Two of these carry the cup lift of a counter-top sealer, so we need 4,000 a year.

Each turns on a fixed-length stainless axle, 8 mm in diameter, that ends 90.5 mm from the machine's centre plane. It runs in a plastic track that opens at 81 mm and has its floor at 91 mm from that plane. The axle's centre must ride 8 mm above the running surface. The track is at least 23 mm high and climbs 22 mm at about 29°.

A 12 mm retaining clip on the axle, 14.5 mm from its end, stops the part from moving inwards. The clip must stay outside the track.

The load is about 6 N on the level, moved by hand a few hundred times an hour, with syrup and water about.

An axle 8 mm above its track means a 16 mm wheel. The track is 10 mm deep, so I make the tread 9 mm wide and keep it wholly inside.

The clip sits 5 mm outside the track's mouth. A 12 mm hub bridges that distance and brings the total length to 14.5 mm. The hub also lengthens the bearing to 1.8 times its bore, which keeps the wheel from tilting on the axle. The bore is 8.1 mm, 0.1 mm over the axle.

Brass C360 runs dry against stainless steel at this load and turns quickly from bar. Nickel plating protects it from syrup. The bore is reamed to 8.1 mm after plating, so that brass and not nickel runs on the axle. The tread's inner edge and the hub's end have 0.5 mm chamfers.

The model, in CadQuery:

```python
"""Lift roller. z = 0 is its outer face, flush with the axle's end; z runs towards the machine's centre plane."""

import cadquery as cq

WHEEL_D, WHEEL_W, WHEEL_HUB_D, WHEEL_L, RUN_BORE = 16, 9, 12, 14.5, 8.1

r, hub, bore = WHEEL_D / 2, WHEEL_HUB_D / 2, RUN_BORE / 2

# outline of (radius, z), revolved about the z axis
result = (
    cq.Workplane("XZ")
    .polyline([(bore, 0), (r, 0), (r, WHEEL_W - 0.5), (r - 0.5, WHEEL_W), (hub, WHEEL_W), (hub, WHEEL_L - 0.5),
               (hub - 0.5, WHEEL_L), (bore, WHEEL_L)])
    .close()
    .revolve(360, (0, 0, 0), (0, 1, 0))
)
```
